- Centre body of a folding toy quadcopter. Datum: centre axis, ground; rear is -y.
- Four arms at 45°, 135°, 225° and 315° swing 0 to 90° upward on 2 mm pins, 26.7 mm out and 31 mm high. Stop them at both ends.
- Arm roots: 9.8 mm wide, 3.4 mm above and below the pin. Shoulders 20.6 mm wide start 7.3 mm outboard of it; clear them through the swing. Sprung 45° pips sit 2.2 mm inboard of it and 3.9 mm below; catch them at both ends.
- A lid turns 45° on a 4.2 mm bore. Its four 4.2 mm bosses, at 10 mm radius, reach down to 35.3 mm and carry 7 mm flanges. Its notched ring, 16.1 mm radius, lies at 37 mm. Its rim, 20 mm radius inside, comes down to 34.6 mm. Click and stop it at both ends.
- Lift on the lid: 6.9 N per boss.
- Circuit board: back at 32 mm, screws at (±16.2, ±4.6).
- Battery holder: 44 mm octagon at 25.5 mm, screws at (±19.2, 0).
- Rear door's tongue: 14 mm wide, up to 30.5 mm. Front switch lever: sweeps 4 mm, 29 mm high.
- 100,000 a year.

One ABS moulding carries every interface, so no joint adds play between arms and lid. At 100,000 a year the slides for the pin holes pay.

The body is a 44 mm octagon with 1.2 mm walls and four forks. A bridge under each arm root stops the spread arm, and the deck's edge, 3.4 mm inboard of the pin, stops the upright one. Two grooves in each cheek catch the pip. The pin holes are 1.98 mm, a press on the 2 mm pin.

Under the lid the deck rises into a drum 1.5 mm thick. Four curved slots, 4.6 mm wide, pass the bosses and stop the turn with their ends. The 7 mm flanges keep 1.2 mm of land on each side; only at the open end of two slots, where a finger's clearance passes, is it 0.9 mm on the outside. Ribs lead from the slots' locked ends to the forks.

Two fingers cut from the drum carry the click ridges. Each bends 0.55 mm at 10 mm from its root: 1.5 x 1.5 x 0.55/10² = 1.2% strain, which ABS stands.

The part in FreeCAD (millimetres):

```python
"""Frame."""

import math
import FreeCAD as App
import Part
from FreeCAD import Vector

ARMS = {  # bearing of the arm
    "front right": 45,
    "front left": 135,
    "rear left": 225,
    "rear right": 315,
}
DECK = 34.4  # top of the deck around the drum, and of the arms' roots
DRAFT = 0.6
PLAY = 0.1
PILOT_D = 1.35
PILOT_DEPTH = 4.7
BOSS_D = 3.8
BOARD_SCREW_L = 4
HOLD_WASHER = (7, 0.6)
FOLD_X = 26.7
FOLD_Z = 31
TONGUE_R = DECK - FOLD_Z
CHEEK_IN, CHEEK_OUT, CHEEK_X, CHEEK_Z = 5.05, 6.4, 33.8, 23.5
CHEEK_EYE_D = 1.98
CLICK_AT, CLICK_FLAT, CLICK_FLANK = (2.2, 3.9), 0.7, 45  # the pip lies that far behind and below the pin
CLICK_GIVE, CLICK_PRESS, CLICK_ROOM = 0.3, 0.04, 0.3  # the leaf's bend between the grooves and in them, and the grooves' room past the stops
LEAF_H = 1.8
CLICK_Z = FOLD_Z - CLICK_AT[1]
CLICK_Y = CHEEK_IN + (CLICK_Z - CHEEK_Z) * math.tan(math.radians(DRAFT)) + CLICK_GIVE
LEAF_Z = (CLICK_Z - LEAF_H / 2, CLICK_Z + LEAF_H / 2)
BOARD_T = 0.8
FRAME_HALF, FRAME_WALL, FRAME_Z = 22, 1.2, 25.5
CHEEK_FOOT_X, ROOM_CORNER = 26.5, 23
NOTCH_HALF, NOTCH_Z = 7.5, 30.7
DRUM_R, DRUM_TOP, DRUM_WALL, DRUM_EDGE = 19.6, 36.8, 1.5, 0.9  # the deck rises under the canopy
DRUM_UNDER = DRUM_TOP - DRUM_WALL
PIVOT_D, PIVOT_TOP, PIVOT_PLAY, LOCK_ANGLE = 4, 40, 0.2, 45
HOLD_R, HOLD_BOSS_D = 10, 4.2  # a screw under each tab holds the canopy down through a curved slot
DECK_RIB_Y, DECK_RIB_Z = 3, 32.3  # ribs lead from the locked end of each slot to its fork
FINGER_Y, FINGER_W, FINGER_X, FINGER_SLOT = 15.45, 2.7, (5.6, -5.7), 0.9  # x: root and tip
PIP_ANGLE = 106
PIP_H = 0.75
PIP_FLAT = 0.3
PIP_FLANKS = (40, 35)  # the steep one holds the canopy locked, the gentle one open
BOARD_SCREWS = [(x * 16.2, y * 4.6) for x in (1, -1) for y in (1, -1)]
HOLDER_SCREWS = [(x * 19.2, 0) for x in (1, -1)]
RING_R = FINGER_Y / math.sin(math.radians(PIP_ANGLE))
BOARD_Z = 32  # the back of the board; its parts hang down
FACE_Z = BOARD_Z - BOARD_T
SWITCH_LEVER = (2, 4, 1.5)
SWITCH_TRAVEL = 2


def lean(height, angle=DRAFT):
    return abs(height) * math.tan(math.radians(angle))


def polar(r, degrees):
    return r * math.cos(math.radians(degrees)), r * math.sin(math.radians(degrees))


def both_sides(half):
    """An outline that is symmetric about its first axis, from one half."""
    return [*half, *((a, -b) for a, b in reversed(half) if b)]


def outline(points, plane="XY", offset=0):
    """A face through (a, b) corners; a corner (a, b, c, d) is reached by an arc through (a, b) that ends at (c, d)."""
    place = {
        "XY": lambda a, b: Vector(a, b, offset),
        "XZ": lambda a, b: Vector(a, offset, b),
        "YZ": lambda a, b: Vector(offset, a, b),
    }[plane]
    edges, here = [], place(*points[-1][-2:])
    for p in points:
        end = place(*p[-2:])
        if len(p) == 2:
            edges.append(Part.makeLine(here, end))
        else:
            edges.append(Part.Arc(here, place(*p[:2]), end).toShape())
        here = end
    return Part.Face(Part.Wire(edges))


def oblong(x, y):
    return [(x[0], y[0]), (x[1], y[0]), (x[1], y[1]), (x[0], y[1])]


def drafted(points, z0, z1, angle=DRAFT):
    """A prism on a straight-sided outline that narrows from z0 to z1."""
    inset, rise = lean(z1 - z0, angle), Vector(0, 0, z1 - z0)
    turn = math.copysign(1, sum(a[0] * b[1] - a[1] * b[0] for a, b in zip(points, points[1:] + points[:1])))
    base = [Vector(x, y, z0) for x, y in points]
    sides = [(b - a).normalize() for a, b in zip(base, base[1:] + base[:1])]
    inward = [Vector(-s.y * turn, s.x * turn, 0) for s in sides]
    small = [p + rise + (inward[k - 1] + inward[k]) * (inset / (1 + inward[k - 1].dot(inward[k]))) for k, p in enumerate(base)]
    return Part.makeLoft([Part.makePolygon(end + end[:1]) for end in (base, small)], True, True)


def peg(x, y, d, z0, z1, angle=DRAFT):
    """A round boss or core pin, d across at z0, that narrows toward z1."""
    (low, r0), (high, r1) = sorted([(z0, d / 2), (z1, d / 2 - lean(z1 - z0, angle))])
    cone = Part.makeCone(r0, r1, high - low)
    # the seam points outward, where the walls take it in
    cone.Placement = App.Placement(Vector(x, y, low), App.Rotation(Vector(0, 0, 1), math.degrees(math.atan2(y, x))))
    return cone


def across(points, half):
    """A side profile (x, z), drawn out to both sides."""
    return outline(points, "XZ", -half).extrude(Vector(0, 2 * half, 0))


def block(x, y, z):
    (x0, x1), (y0, y1), (z0, z1) = sorted(x), sorted(y), sorted(z)
    return Part.makeBox(x1 - x0, y1 - y0, z1 - z0, Vector(x0, y0, z0))


def turned(points):
    """A profile (radius, z), revolved about the upright."""
    return outline(points, "XZ").revolve(Vector(0, 0, 0), Vector(0, 0, 1), 360)


def octagon(flat, corner):
    k = corner * math.sqrt(2) - flat
    return both_sides([(flat, k), (k, flat), (-k, flat), (-flat, k)])


def fold_hole(d, half):
    return Part.makeCylinder(d / 2, 2 * half, Vector(FOLD_X, -half, FOLD_Z), Vector(0, 1, 0))


def click_half(below):
    """Half the width of a fold's pip, that far under its flat."""
    return CLICK_FLAT / 2 + below / math.tan(math.radians(CLICK_FLANK))


def click_groove(side, ahead, below):
    """The groove in that cheek for the pip at that place from the pin; its flank toward the pin presses the pip, and so the arm to its stop."""
    floor, way = LEAF_Z[0] - 2 * PLAY, math.copysign(1, ahead)
    growth = lean(FOLD_Z - below - floor) / math.cos(math.radians(CLICK_FLANK))
    rows = [(CLICK_Y - depth, click_half(depth - CLICK_PRESS - growth)) for depth in (0, CLICK_GIVE + PLAY)]
    section = [*((-half, y) for y, half in rows), *((half + CLICK_ROOM, y) for y, half in reversed(rows))]
    return drafted([(FOLD_X + ahead + way * x, side * y) for x, y in section], floor, DECK, -DRAFT)


def frame_outline():
    """The octagon with its four forks."""
    corner = FRAME_HALF * math.sqrt(2) - CHEEK_OUT
    end = CHEEK_X + lean(FOLD_Z - CHEEK_Z)
    fork = [(corner, -CHEEK_OUT), (end, -CHEEK_OUT), (end, CHEEK_OUT), (corner, CHEEK_OUT)]
    corners = [App.Rotation(Vector(0, 0, 1), bearing).multVec(Vector(x, y, 0)) for bearing in ARMS.values() for x, y in fork]
    return [(p.x, p.y) for p in corners]


def spun(shape, angles):
    return [shape.rotated(Vector(0, 0, 0), Vector(0, 0, 1), angle) for angle in angles]


def at_arms(shape):
    return spun(shape, ARMS.values())


def twice(shape):
    return spun(shape, (0, 180))


def pip(half):
    """The detent's ridge on the +y finger, that far to each side of the ring; it points at the pivot."""
    steep, gentle = (PIP_H / math.tan(math.radians(angle)) for angle in PIP_FLANKS)
    top = PIP_FLAT / 2
    side = outline([(-top - gentle, DRUM_TOP), (top + steep, DRUM_TOP), (top, DRUM_TOP + PIP_H), (-top, DRUM_TOP + PIP_H)], "YZ", RING_R - half)
    return side.extrude(Vector(2 * half, 0, 0)).rotated(Vector(0, 0, 0), Vector(0, 0, 1), PIP_ANGLE)


def hold_slot():
    """The way of a canopy's boss through the drum; its ends stop the turn."""
    r = HOLD_BOSS_D / 2 + PIVOT_PLAY
    a = math.degrees(PIVOT_PLAY / HOLD_R)
    b = LOCK_ANGLE - a

    def tip(angle, way):
        (x, y), (dx, dy) = polar(HOLD_R, angle), polar(r, angle + way)
        return x + dx, y + dy

    edge = [(*polar(HOLD_R + r, LOCK_ANGLE / 2), *polar(HOLD_R + r, b)), (*tip(b, 90), *polar(HOLD_R - r, b)),
            (*polar(HOLD_R - r, LOCK_ANGLE / 2), *polar(HOLD_R - r, a)), (*tip(a, -90), *polar(HOLD_R + r, a))]
    return outline(edge, "XY", DRUM_UNDER).extrude(Vector(0, 0, DRUM_WALL))


def make_frame():
    under, inner = DECK - FRAME_WALL, FRAME_HALF - FRAME_WALL
    swing, edge = CHEEK_X - FOLD_X, FOLD_X - TONGUE_R
    far = edge - 0.5  # the top corner of the arm's root swings in to here
    frame = drafted(frame_outline(), CHEEK_Z, DECK)
    frame = frame.cut(drafted(octagon(inner, ROOM_CORNER), CHEEK_Z, under))
    frame = frame.cut(drafted(octagon(FRAME_HALF + 4, CHEEK_FOOT_X), CHEEK_Z, FRAME_Z))

    # forks: the bridge stops the spread arm, the deck's edge the folded one, and the cheeks' ends clear the shoulders
    slot = outline([(-CHEEK_IN, CHEEK_Z), (CHEEK_IN, CHEEK_Z), (CHEEK_IN + lean(DECK - CHEEK_Z), DECK), (-CHEEK_IN - lean(DECK - CHEEK_Z), DECK)], "YZ", edge).extrude(Vector(20, 0, 0))
    slot = slot.cut(drafted(oblong((CHEEK_X - FRAME_WALL - 0.2, CHEEK_X - 0.1), (-10, 10)), CHEEK_Z, FOLD_Z - TONGUE_R))
    relief = outline([(y, z) for z, y in both_sides([(CHEEK_Z, CHEEK_IN + lean(under - CHEEK_Z)), (under, CHEEK_IN)])], "YZ", far).extrude(Vector(edge - far, 0, 0))
    frame = frame.fuse(at_arms(drafted(oblong((far - FRAME_WALL, edge), (0.2 - CHEEK_OUT, CHEEK_OUT - 0.2)), under, FACE_Z)))  # a rib ties the cheeks
    a, b = polar(swing, 12), polar(swing, 24)
    ends = across([(CHEEK_X + 1, FOLD_Z), (CHEEK_X, FOLD_Z), (FOLD_X + a[0], FOLD_Z + a[1], FOLD_X + b[0], FOLD_Z + b[1]), (FOLD_X + TONGUE_R - 0.5, DECK), (CHEEK_X + 1, DECK + 1)], 10)
    grooves = [click_groove(side, *at) for side in (1, -1) for at in ((-CLICK_AT[0], CLICK_AT[1]), CLICK_AT[::-1])]
    for cutter in (slot, relief, ends, *grooves, fold_hole(CHEEK_EYE_D, CHEEK_OUT)):
        frame = frame.cut(at_arms(cutter))

    # notch for the door's tongue
    frame = frame.cut(drafted(oblong((-NOTCH_HALF - 0.1, NOTCH_HALF + 0.1), (-FRAME_HALF - 1, -inner + 1)), FRAME_Z - 1, NOTCH_Z))

    # notch for the switch
    reach = (SWITCH_LEVER[0] + SWITCH_TRAVEL) / 2 + 0.5
    frame = frame.cut(drafted(oblong((-reach, reach), (inner - 1, FRAME_HALF + 1)), FRAME_Z - 1, FACE_Z - 0.9))

    # drum inside the canopy's rim, with the pivot and a slot for each of the canopy's screws
    room = DRUM_R - FRAME_WALL
    frame = frame.fuse(turned([(0, DECK_RIB_Z), (DRUM_R + PLAY, DECK_RIB_Z), (DRUM_R + PLAY, under), (DRUM_R, DECK), (DRUM_R - lean(DRUM_TOP - DECK), DRUM_TOP - DRUM_EDGE), (DRUM_R - DRUM_EDGE, DRUM_TOP), (0, DRUM_TOP)]))
    frame = frame.fuse(peg(0, 0, PIVOT_D, DRUM_TOP, PIVOT_TOP))
    frame = frame.cut(peg(0, 0, PIVOT_D - 2, DRUM_UNDER, PIVOT_TOP - FRAME_WALL))
    frame = frame.cut(spun(hold_slot(), (0, 90, 180, 270)))

    # a box of ribs from the locked end of each slot to its fork
    near, half = HOLD_R + HOLD_WASHER[0] / 2 + 0.3, DECK_RIB_Y + FRAME_WALL / 2
    box = drafted(oblong((near, far - 0.5), (-half, half)), DRUM_UNDER, DECK_RIB_Z)
    box = box.cut(drafted(oblong((near + FRAME_WALL, far), (FRAME_WALL - half, half - FRAME_WALL)), DECK_RIB_Z, DRUM_UNDER))
    ceiling = turned([(0, 0), (CHEEK_X, 0), (CHEEK_X, under), (room + 0.5, under), (room + 0.5, DRUM_UNDER), (0, DRUM_UNDER)])
    ribs = at_arms(box.common(ceiling))

    # two sprung fingers with the detent's ridges; each points the way of locking, so that a turn back lifts it into its notch
    (root, tip), y = FINGER_X, (FINGER_Y - FINGER_W / 2, FINGER_Y + FINGER_W / 2)
    finger = outline([(root, y[0]), (root, y[1]), (tip + 0.6, y[1]), (tip, y[1] - 0.6), (tip, y[0])], "XY", DRUM_UNDER).extrude(Vector(0, 0, 2 * DRUM_WALL))
    free = block((root, tip - FINGER_SLOT), (y[0] - FINGER_SLOT, y[1] + FINGER_SLOT), (DRUM_UNDER, DRUM_TOP))
    # the room under the drum, open through the slots around the fingers
    hollow = block((-DRUM_R, DRUM_R), (-DRUM_R, DRUM_R), (DECK_RIB_Z, DRUM_UNDER)).fuse(twice(free.cut(finger)))
    frame = frame.cut(peg(0, 0, 2 * room, DECK_RIB_Z, DRUM_TOP + 1, 2).common(hollow))
    frame = frame.fuse(ribs)
    frame = frame.fuse(twice(pip(FINGER_W / 2 - 0.3).common(finger)))

    # bosses for the board's screws and the holder's
    frame = frame.fuse([peg(x, y, BOSS_D + 0.2, DRUM_UNDER, BOARD_Z) for x, y in BOARD_SCREWS])
    frame = frame.cut([peg(x, y, PILOT_D, BOARD_Z, FACE_Z + BOARD_SCREW_L + 0.6) for x, y in BOARD_SCREWS])
    frame = frame.fuse([peg(x, y, BOSS_D + PLAY / 2, DRUM_UNDER, FRAME_Z).common(ceiling) for x, y in HOLDER_SCREWS])
    frame = frame.fuse(twice(drafted(oblong((HOLDER_SCREWS[0][0], inner + 0.4), (0.1 - BOSS_D / 2, BOSS_D / 2 - 0.1)), under, FRAME_Z)))
    frame = frame.cut([peg(x, y, PILOT_D, FRAME_Z, FRAME_Z + PILOT_DEPTH + 1.5) for x, y in HOLDER_SCREWS])
    return frame.removeSplitter()


result = make_frame()
Part.show(result)
```
